The moving table of a 5 mm laboratory positioner, 600 a year, carries 30 N up to 16 mm off its beam opening and pushes 10 N; payloads and a second stage bolt on by M3 screws 25 mm apart. With x from its middle, y from the stage's motor side and z from the load face, it moves 7 mm in a bay 34 long, y=18–62 up to z=7 and y=23.9–56.1 from there to z=14.2, over a 15.5 x 10 mm slot at y=46; raceways sit on z=7, backs at y=28.5/51.5, M2 threads at x=±7.5, y=26.7/53.3. The leadscrew, with a 5 mm collar, runs at y=35.98, z=9; one nut, 12 x 4.6 x 3, seats at x=-8.5 with M1.6 screws at y±4.5, another, 6 x 6, slides but must not turn; 2 x 2 magnets end at z=11.2, x=-1.5/7.5, y=30.7; keys pass at x=-6.5/3.5/6.5, y=58.2, and 5.5 mm screw heads at x=±15.5, y=46.

A 34 mm bay less 7 mm of movement leaves a carriage 27 mm long. I mill it from 6061-T6 in three set-ups and anodise it. Both raceway shoulders come from one zero, because they must be parallel for an even guide preload.

- **Load face:** 43 mm wide, with six blind M3 holes in two rows 25 mm apart and two open ones beside the beam hole. The blind threads are 4 mm deep. The near row's cores stop 0.8 mm short of the screw channel.
- **Channel:** 6.2 mm wide, so it keys the 6 mm sliding nut and clears the 5 mm collar. It widens into a nest at one end for the fixed nut.
- **Beam hole:** 10 mm, the slot's full width. It leaves only 0.5 mm of metal beside the far shoulder, at mid length, and 0.1 mm at its chamfered rim.
- **Ends:** 6 mm scallops bite 1 mm into each end to pass the screw heads.

CAD program (build123d, mm):

```python
"""Carriage."""

from math import asin, cos, degrees, radians
from build123d import *

WIDTH = 62
HEIGHT = 20
RELIEF = 0.5
BREAK = 0.3
MID_Z = HEIGHT / 2
SLOT_X = 25
SLOT_Y = 46
APERTURE = 10
LAND_W = 9
MOUNT_DX = 25
LANDS = [SLOT_X - MOUNT_DX / 2, SLOT_X + MOUNT_DX / 2]
MOUNT_ROOM = 6
END = LANDS[0] - LAND_W / 2
SIDE_Y = 18
CLEAR = {1.6: 1.8, 2: 2.2}
HEAD_ROOM, HEAD_SINK = {1.6: 3.5, 2: 4.2}, 2.3
PITCH = {1.6: 0.35, 2: 0.4, 3: 0.5, 4: 0.7}
SMALL_TAP = 4
LOAD_TAP = 4
OPEN_TAP = 6
TRAVEL, OVERRUN, CARRIAGE_L = 5, 1, 27  # the limits trip halfway through the overrun
WALL_X = END + CARRIAGE_L + TRAVEL + 2 * OVERRUN
MID_X = (END + WALL_X) / 2
APERTURE_SINK = 10.8  # the chamfer stops short of the keel's edge
WING_Z = 6.5
RIB_Z = 11.2
KEEL_Z = 12
PLATFORM_Y = [SIDE_Y + RELIEF, WIDTH - RELIEF]
LIMIT = (TRAVEL + OVERRUN) / 2
SCALLOPS = [(s * (MOUNT_DX / 2 + LIMIT), SLOT_Y) for s in (-1, 1)]  # at each limit one lets a mounting screw drop in
LOAD_PITCH, LOAD_CLEAR = 10, 3.2
LOAD_HOLES = [(k * LOAD_PITCH, SLOT_Y + s * MOUNT_DX / 2) for s in (-1, 1) for k in (-1, 0, 1)]
OPEN_HOLES = [(s * LOAD_PITCH, SLOT_Y) for s in (-1, 1)]
PAIR_W = 8.5
RACE_H = 4
RACE_HOLE = 1.8
FIXED_PITCH = 10
MOVING_PITCH = 15
AXIS_Z = 9
SHOULDER_Y = [20, 60]
SEAT_Z = AXIS_Z - RACE_H / 2


def inside(by):
    return [SHOULDER_Y[0] + by, SHOULDER_Y[1] - by]


BALL_Y = inside(PAIR_W / 2)
KEEL_Y = inside(PAIR_W)
FIXED_HOLES = [(MID_X + k * FIXED_PITCH, y) for y in inside(RACE_HOLE) for k in (-1, 0, 1)]
MOVING_HOLES = [(s * MOVING_PITCH / 2, y) for y in inside(PAIR_W - RACE_HOLE) for s in (-1, 1)]
KEY_HOLES, KEY_D = [(x - MID_X + s * (TRAVEL / 2 + OVERRUN), y) for (x, y), s in zip(FIXED_HOLES[3:], (1, 1, -1))], 2
MOTOR = (9, MID_Z)
BELT_PITCH = 2
BELT_TEETH = 37
TEETH = 10
CENTRES = (BELT_TEETH - TEETH) * BELT_PITCH / 2
SLANT = degrees(asin((AXIS_Z - MID_Z) / CENTRES))
AXIS_Y = MOTOR[0] + CENTRES * cos(radians(SLANT))
NUT_AT = -8.5
YOKE_W = 12
NUT_PITCH = 9
CHANNEL_W, CHANNEL_Z, NEST_R = 6.2, 5.8, 1.2
NEST_Y = [KEEL_Y[0] - NEST_R, AXIS_Y + YOKE_W / 2 + NEST_R]
NUT_HOLES = [(AXIS_Y + s * NUT_PITCH / 2, AXIS_Z) for s in (-1, 1)]
MAGNET_L = 2
MAGNET_BORE = 2.05
MAGNET_X = [-1.5, 7.5]
HALL_Y = (KEEL_Y[0] + AXIS_Y - CHANNEL_W / 2) / 2
MAGNETS = [(x, HALL_Y) for x in MAGNET_X]
LEFT = Rot(Y=-90)
FLIP = Rot(X=180)
CUT = Mode.SUBTRACT


def window(low, high, radius=0):
    """A rectangle between two corners."""
    with BuildSketch() as sketch:
        with Locations(low):
            Rectangle(high[0] - low[0], high[1] - low[1], align=Align.MIN)
        if radius:
            fillet(sketch.vertices(), radius)
    return sketch.sketch


def tapped(d, depth):
    """A blind thread; its core hole runs two pitches deeper."""
    CounterBoreHole((d - PITCH[d]) / 2, d / 2, depth, depth + 2 * PITCH[d])


with BuildPart() as carriage:
    with BuildSketch(Plane.YZ):
        for (near, far), z in ((PLATFORM_Y, WING_Z), (BALL_Y, SEAT_Z), (KEEL_Y, RIB_Z), ((AXIS_Y, KEEL_Y[1]), KEEL_Z)):
            add(window((near, 0), (far, z)))
    extrude(amount=CARRIAGE_L / 2, both=True)
    chamfer(carriage.faces().sort_by(Axis.Z)[0].edges(), BREAK)
    with BuildSketch(Plane.XY.offset(CHANNEL_Z)):  # the channel keys the floating nut
        with Locations((0, AXIS_Y)):
            Rectangle(CARRIAGE_L, CHANNEL_W)
        add(window((-CARRIAGE_L, NEST_Y[0]), (NUT_AT, NEST_Y[1]), NEST_R))
    extrude(amount=KEEL_Z, mode=CUT)
    with Locations(*[Pos(NUT_AT, y, z) * LEFT for y, z in NUT_HOLES]):
        tapped(1.6, SMALL_TAP)
    with Locations((0, SLOT_Y, KEEL_Z)):
        CounterSinkHole(APERTURE / 2, APERTURE_SINK / 2, counter_sink_angle=90)
    with Locations(*SCALLOPS):
        Hole(MOUNT_ROOM / 2)
    with Locations(*[Pos(x, y) * FLIP for x, y in LOAD_HOLES]):  # ISO metric M3, 0.6 N m at most
        tapped(3, LOAD_TAP)
    with Locations(Plane.XY.offset(KEEL_Z)), Locations(*OPEN_HOLES):
        CounterBoreHole(1.5, LOAD_CLEAR / 2, KEEL_Z - OPEN_TAP)
    with Locations(*KEY_HOLES):  # a key reaches the preloaded raceway's screws at the two stops
        Hole(KEY_D / 2)
    with Locations(*[Pos(x, y) * FLIP for x, y in MOVING_HOLES]):
        CounterBoreHole(CLEAR[2] / 2, HEAD_ROOM[2] / 2, HEAD_SINK)
    with Locations(Plane.XY.offset(RIB_Z)), Locations(*MAGNETS):
        Hole(MAGNET_BORE / 2, MAGNET_L)

result = carriage.part
```
